A toy robot has a shield-shaped key on its chest, which a child presses to work a small switch inside. Design the key. Measure in millimetres from the floor under the robot's middle, y pointing back and z up.

1. The chest wall is 1.8 thick, with its curved outer face near y −22.3. Its window has corners at x ±4.9, z 47.2; ±6.8, 54.2; ±5.2, 59; ±1.8, 61.8, rounded by 1, 4, 5 and 3.
2. The switch's plunger ends at y −13.6, z 54. It travels 0.25 at 3.5 N, and no tolerance may hold it down.
3. The key goes in from behind and can't come out forward.
4. Another key's edge reaches up to z 44.5 behind the wall.
5. A thumb may push with 40 N.
6. We need 100,000 a year.

The key has to slide in its window, stay in, and reach a switch well behind the wall. One ABS moulding does all three.

The cap is 0.2 mm smaller than the window all round and stands 1 mm proud, more than the 0.45 mm stroke, so it never sinks below the chest. A flange 0.7 mm wider than the window lies behind the wall and keeps the key from coming out; it ends at z 46.5, clear of the other key.

A 2.2 mm stem reaches back to 0.2 mm from the plunger. That gap keeps the switch free when sizes vary. Under 40 N the stem carries 40/3.8 = 10.5 MPa.

A solid cap would sink at the face, so it is hollowed from behind to a front 1.6 mm thick, with the stem left standing in the middle. There the stem is 3 mm thick, nearly twice the front, so a shallow sink can still show in the middle of the face. Two crossed ribs in place of the round stem, 2.2 mm across and 0.8 thick at the tip, 1 thick at the front, would avoid it and carry 40/2.9 = 13.8 MPa.

The model, in build123d:

```python
"""Shield button."""

import math
from bisect import bisect_left
from functools import cache
from itertools import accumulate
from build123d import *

DRAFT = 1
WALL = 1.8  # of the chest
TRUNK = ((0, 0, 50), (25, 25, 22.5, 21, 24, 24), (2.6, 2.8), (2.7, 5.5), (2.7, 2.3), (2.7, 2.5), 0)
MAIN_BOARD_T = 1.6
SHIELD = [(4.9, 47.2, 1), (6.8, 54.2, 4), (5.2, 59, 5), (1.8, 61.8, 3)]  # half outline
SHIELD_Z = 54
BUTTON_PROUD = 1
BUTTON_RIM = 0.7
KEY_PLAY = 0.2  # between a button's stem and its switch, so that no tolerance holds the switch down
MAIN_BOARD_Y = -7
MAIN_BOARD_FACE = MAIN_BOARD_Y - MAIN_BOARD_T
SWITCH_H = 5
Y = Vector(0, 1, 0)
Z = Vector(0, 0, 1)
CUT = Mode.SUBTRACT


@cache
def pebble(form, inset=0.0, at=Plane.XY):
    """A sculpted body, lofted through evenly spaced sections; inset gives the same body so far under its skin."""
    centre, radii, plan, side_fall, front_fall, back_fall, lean = form
    left, right, front, back, down, up = (r - inset for r in radii)

    def level(t):
        return t * (up if t > 0 else down), *((1 - abs(t) ** n[t > 0]) ** (1 / n[t > 0]) for n in (side_fall, front_fall, back_fall))

    fine = [v for k in range(1, 1000) if min((v := level(math.sin(math.pi / 2 * math.sin(math.pi * (k / 1000 - 0.5)))))[1:]) > 0.22]
    reach = (1, (left + right) * 0.35, front / 2, back / 2)
    run = [0, *accumulate(math.hypot(*(r * (q - p) for r, p, q in zip(reach, a, b))) for a, b in zip(fine, fine[1:]))]
    sections = []
    for k in range(25):
        z, wide, fore, aft = fine[min(bisect_left(run, run[-1] * k / 24), len(fine) - 1)]
        points = []
        for j in range(3, 31):
            c, s = math.cos(j * math.tau / 28), math.sin(j * math.tau / 28)
            r = (abs(c) ** plan[s > 0] + abs(s) ** plan[s > 0]) ** (-1 / plan[s > 0])
            y = r * s * (back * aft if s > 0 else front * fore)
            points.append(at.from_local_coords(Vector(centre) + (r * c * (right if c > 0 else left) * wide - lean * y, y, z)))
        sections.append(Wire([Edge.make_spline(points, periodic=True, parameters=list(range(29)))]))
    return Solid.make_loft(sections)


def outline(corners, grow=0.0):
    """A polygon of (x, y) or (x, y, corner radius), its sides moved outward by grow."""
    points = [Vector(*c[:2]) for c in corners]
    sides = [(b - a).normalized() for a, b in zip(points, points[1:] + points[:1])]
    hand = math.copysign(1, sum(a.cross(b).Z for a, b in zip(points, points[1:] + points[:1])))
    moved = [p + (a + b).cross(Z) * (hand * grow / (1 + a.dot(b))) for p, a, b in zip(points, sides[-1:] + sides, sides)]
    with BuildSketch() as sketch:
        Polygon(*moved[::int(hand)], align=None)
        for corner, point, a, b in zip(corners, moved, sides[-1:] + sides, sides):
            if corner[2:] and corner[2] and (radius := corner[2] + grow * math.copysign(1, hand * a.cross(b).Z)) > 0.1:
                fillet(sketch.vertices().sort_by_distance(point)[0], radius)
    return sketch.sketch


def both_sides(half):
    return half + [(-x, *rest) for x, *rest in half[::-1]]


def prism(plane, sketch, length, taper=0, both=False):
    """A sketch drawn out from a plane; with a positive taper it narrows on the way, with a negative one it widens."""
    with BuildPart() as body:
        with BuildSketch():
            add(sketch)
        extrude(amount=abs(length), both=both and not taper)
        if taper:
            draft(body.faces().filter_by(Plane.XY, reverse=True), Plane.XY, taper)
        if length < 0 or both and taper:
            mirror(about=Plane.XY, mode=Mode.ADD if both else Mode.REPLACE)
    return plane.location * body.part


def rod(start, way, d, length, taper=0.0):
    """A round boss or pin of diameter d at its start, which widens by its draft."""
    plane = Plane(Vector(start), z_dir=way)
    if not taper:
        return Solid.make_cylinder(d / 2, length, plane)
    return Solid.make_cone(d / 2, d / 2 + length * math.tan(math.radians(taper)), length, plane)


def front_window(sketch):
    return prism(Plane.XZ.offset(8), sketch, 20)


def shield_shape(grow):
    return outline(both_sides(SHIELD), grow)


def inlay(shape, proud, gap, rim):
    """A lens or button that fills a window in the chest, with a flange that lies behind the wall."""
    with BuildPart() as piece:
        add(front_window(shape(-gap)) & pebble(TRUNK, -proud))
        add(front_window(shape(rim)) & pebble(TRUNK, WALL + 0.03))
        add(pebble(TRUNK, WALL + 1.2), mode=CUT)
    return piece.part


def button(shape, z):
    with BuildPart() as cap:
        add(inlay(shape, BUTTON_PROUD, 0.2, BUTTON_RIM))
        add(rod((0, MAIN_BOARD_FACE - SWITCH_H - KEY_PLAY, z), -Y, 2.2, 12, DRAFT) & pebble(TRUNK, 0.2))  # stem
    return cap.part


with BuildPart() as cap:
    add(button(shield_shape, SHIELD_Z))
    add((front_window(shield_shape(-1.4)) & pebble(TRUNK, 0.6)) - rod((0, -10, SHIELD_Z), -Y, 2.6, 14, DRAFT), mode=CUT)

result = cap.part
```
